This shaft passes the drive from a pressed-on gear to the large wheel that turns a robot's forearm. Zero is the inner face of the motor plate.

- −8 to 0 mm: ball bearing, 10 × 26 × 8 mm.
- 0 to 12 mm: the driven gear, bore 9.98 mm.
- 43 to 57 mm: the forearm's wheel, 100 teeth, module 1.25, shift −0.3, on centres 70.625 mm apart. We want about 7.7:1.
- 59 to 75 mm: needle bearing for a 12 mm shaft, with no inner ring.
- 76 mm: face of a thrust washer. Leave 0.3 mm of end play.

The forearm's wheel sees 160 N·m at peak. The shaft runs in oil at up to 460 rpm. Make 2,000 a year.

The centres ask for 2 × 70.625 / 1.25 − 100 = 13 teeth. So few would be undercut, so the profile is shifted by +0.3, which also balances the wheel. The pinion is cut into the shaft itself, from 42 to 58 mm, 1 mm past the wheel at each end.

The needles run straight on the steel, so it has to be hard. 16MnCr5 is turned, hobbed, case-hardened, and ground at the 10.01 mm seat and the 11.99 mm race.

Between gear and pinion the shaft is 13 mm thick. That makes a shoulder for the gear and stays under the pinion's 13.9 mm root, so the hob can run out. The peak tooth force is 160 / 0.0625 / cos 20° = 2.7 kN, and the ball bearing takes 650 N of it. The weakest section is the 10 mm seat where it meets the shoulder: 650 × 16 = 10 N·m of bending and 21 N·m of torque give about 210 MPa together, before the smaller tooth force on the driven gear is added. In a sharp corner a crack would start there, and a grinding wheel can't reach into one. So the corner has a 0.4 mm radius, which the 0.5 mm chamfer in the gear's bore clears. Even then the notch nearly doubles the stress, to about 390 MPa, still under the 600 MPa or so at which the steel's core yields. The bending share of that, about 215 MPa, reverses at every turn, and the steel bears some 450 MPa of such bending without end. The corners at the pinion's ends, at 42 and 58 mm, take 30 and 19 N·m of bending, so they have the same radius. It stays below the tooth root and short of the needles.

The end stops at 75.7 mm, which gives the end play.

The part in CadQuery (millimetres):

```python
"""Roll countershaft."""

import math
import cadquery as cq

SEAT = 0.01
LEAD_IN = 0.5


def polar(radius, angle):
    return radius * math.cos(math.radians(angle)), radius * math.sin(math.radians(angle))


BACKLASH = 0.03
FOREARM_PINION = (1.25, 13, 0.3, BACKLASH)  # module, teeth, shift, backlash
PLATE = 12
ROLL_BEARING_BORE, ROLL_BEARING_WIDTH = 10, 8
ROLL_NEEDLES_BORE, ROLL_NEEDLES_WIDTH = 12, 16
ROLL_THRUST_WIDTH = 1  # thrust washer AS 0515
CASE_X = 72
CHAMBER_FROM, CHAMBER_TO = CASE_X + PLATE, 143
ROLL_FLOOR = CHAMBER_TO + ROLL_NEEDLES_WIDTH + 2  # the countershaft's thrust washer lies here, behind its needle bearing


def tip(gear):
    m, z, shift, backlash = gear
    return m * (z + 2 + 2 * shift)


def half_tooth(gear, r):
    """Half the angle that an involute tooth takes up at a radius."""
    m, z, shift, backlash = gear
    pressure = math.radians(20)
    at_r = math.acos(min(1, m * z / 2 * math.cos(pressure) / r))
    thickness = m * (math.pi / 2 + 2 * shift * math.tan(pressure)) - backlash
    return math.degrees(thickness / (m * z) + math.tan(pressure) - pressure - math.tan(at_r) + at_r)


def tooth_gaps(gear, a, b):
    """The gaps between spur teeth from a to b, the first tooth on +x."""
    m, z, shift, backlash = gear
    top, root = tip(gear) / 2 + 0.05, tip(gear) / 2 - 2.25 * m
    foot = max(root, m * z / 2 * math.cos(math.radians(20)))
    pitch = 360 / z
    gaps = cq.Workplane("XY", origin=(0, 0, a)).circle(top + 2)
    for k in range(z):
        rise, fall = (
            [polar(r, k * pitch + s * half_tooth(gear, r)) for r in (root, foot, (foot + top) / 2, top)]
            for s in (-1, 1)
        )
        gaps = gaps.lineTo(*rise[0]) if k else gaps.moveTo(*rise[0])
        if foot > root:
            gaps = gaps.lineTo(*rise[1])
        gaps = gaps.threePointArc(rise[2], rise[3]).lineTo(*fall[3]).threePointArc(fall[2], fall[1])
        if foot > root:
            gaps = gaps.lineTo(*fall[0])
    return gaps.close().extrude(b - a)


FILLET = 0.4  # in the loaded inner corners; the 0.5 chamfer in the gear's bore clears it
END_GAP = 0.3
ROLL_SHAFT_END = ROLL_FLOOR - ROLL_THRUST_WIDTH - END_GAP - CHAMBER_FROM

bearing_r = (ROLL_BEARING_BORE + SEAT) / 2
gear_r = 13 / 2
pinion_r = tip(FOREARM_PINION) / 2
needle_r = (ROLL_NEEDLES_BORE - SEAT) / 2

shaft = (
    cq.Workplane("XZ")
    .moveTo(0, -ROLL_BEARING_WIDTH)
    .lineTo(bearing_r - LEAD_IN, -ROLL_BEARING_WIDTH)
    .lineTo(bearing_r, -ROLL_BEARING_WIDTH + LEAD_IN)
    # at the gear's shoulder
    .lineTo(bearing_r, 12 - FILLET)
    .tangentArcPoint((bearing_r + FILLET, 12), relative=False)
    .lineTo(gear_r, 12)
    # at the pinion's ends
    .lineTo(gear_r, 42 - FILLET)
    .tangentArcPoint((gear_r + FILLET, 42), relative=False)
    .lineTo(pinion_r, 42)
    .lineTo(pinion_r, 58)
    .lineTo(needle_r + FILLET, 58)
    .tangentArcPoint((needle_r, 58 + FILLET), relative=False)
    .lineTo(needle_r, ROLL_SHAFT_END - LEAD_IN)
    .lineTo(needle_r - LEAD_IN, ROLL_SHAFT_END)
    .lineTo(0, ROLL_SHAFT_END)
    .close()
    .revolve(360, (0, 0), (0, 1))
)

result = shaft.cut(tooth_gaps(FOREARM_PINION, 42, 58))
```
